Where two 25 mm frame tubes of a drone meet at 59°, this joint holds the end of one against the side of the other. Their axes cross at the datum. The through tube is clamped between this piece and a separate cap, with a 1 mm gap on the axis's plane; two M4 screws, 16 mm to each side of the through tube, reach 8 mm past its axis. The ending tube is bonded in, and a 3 x 28 mm spring pin passes through it 23 mm from its end. On a hard landing the joint takes about 255 N at right angles to both tubes. It is exposed to rain and spray. Yearly quantity: 180.

A joint at 59° looks like a job for a block and much milling. But the socket is round about its own axis, so the body can be turned from 6061 bar like a straight fitting. It is then milled on an angle plate: a face tilted 31°, the tube's seat and the two threads. The turned end stands 12.5 mm beyond the datum, enough for the slanted face to cut fully across the 40 mm body.

The slant also sets the socket's floor. On the acute side the through tube reaches about 22 mm along the socket at its bore's edge, so the floor sits at 25 mm and leaves metal between them.

The socket is 25.3 mm wide, with 0.15 mm for adhesive, and 30 mm deep. The 255 N is carried by its wall over that length. Its 29 mm outside just covers the 28 mm pin.

CAD program (CadQuery, mm):

```python
"""Skew tee: bonded on one tube's end and clamped across another at 59°. The tubes' axes cross at the origin, and the socket points down."""

from math import radians, tan
import cadquery as cq

ARM_ANGLE = 59  # between the two tubes' axes
TUBE_D = 25
PIN_D = 3
PIN_FROM = 23
CLAMP_GAP = 0.5
CLAMP_PITCH = 16
CLAMP_W = 40
TAP_DEPTH, TAP_DRILL_DEPTH = 9.5, 12  # from the tube's axis
SOCKET_D, SOCKET_OD, TEE_BORE = 25.3, 29, 20  # 0.15 of epoxy round the tube
SKEW_TOP, SKEW_COLLAR, SKEW_NECK, SKEW_SEAT, SKEW_REACH = 12.5, 15, 36, 25, 55
SKEW = 90 - ARM_ANGLE
LEAD_IN = 0.5
CORE = {3: 2.5, 4: 3.3}


def drilled(d, depth):
    """A blind hole down from the origin, with the drill's point."""
    return (
        cq.Workplane("XZ")
        .polyline([(0, 1), (d / 2, 1), (d / 2, -depth), (0, -depth - d / 2 / tan(radians(59)))])
        .close()
        .revolve(360, (0, 0, 0), (0, 1, 0))
    )


def clamp_seat():
    """The tube's seat along x and the two tapped holes of a clamp that lies below z = 0."""
    seat = cq.Workplane("YZ").circle(TUBE_D / 2).extrude(50, both=True)
    hole = (
        cq.Workplane("XY", origin=(0, 0, 1))
        .circle(4 / 2)
        .extrude(-1 - TAP_DEPTH)
        .union(drilled(CORE[4], TAP_DRILL_DEPTH))
    )
    return seat.union(hole.translate((0, -CLAMP_PITCH, 0))).union(hole.translate((0, CLAMP_PITCH, 0)))


def socket_section(top, collar, neck, seat, reach):
    return (
        cq.Workplane("XZ")
        .polyline([
            (TEE_BORE / 2, top),
            (CLAMP_W / 2, top),
            (CLAMP_W / 2, -collar),
            (SOCKET_OD / 2, -neck),
            (SOCKET_OD / 2, LEAD_IN - reach),
            (SOCKET_OD / 2 - LEAD_IN, -reach),
            (SOCKET_D / 2 + LEAD_IN, -reach),
            (SOCKET_D / 2, LEAD_IN - reach),
            (SOCKET_D / 2, -seat),
            (TEE_BORE / 2, -seat),
        ])
        .close()
    )


def pin_hole(seat):
    return (
        cq.Workplane("XZ", origin=(0, 0, -seat - PIN_FROM))
        .circle(PIN_D / 2)
        .extrude(SOCKET_OD, both=True)
    )


above_clamp = (
    cq.Workplane("XY", origin=(0, 0, -CLAMP_GAP))
    .rect(4 * CLAMP_W, 4 * CLAMP_W)
    .extrude(2 * CLAMP_W)
)

result = (
    socket_section(SKEW_TOP, SKEW_COLLAR, SKEW_NECK, SKEW_SEAT, SKEW_REACH)
    .revolve(360, (0, 0, 0), (0, 1, 0))
    .cut(above_clamp.rotate((0, 0, 0), (0, 1, 0), SKEW))
    .cut(clamp_seat().rotate((0, 0, 0), (0, 1, 0), SKEW))
    .cut(pin_hole(SKEW_SEAT))
)
```
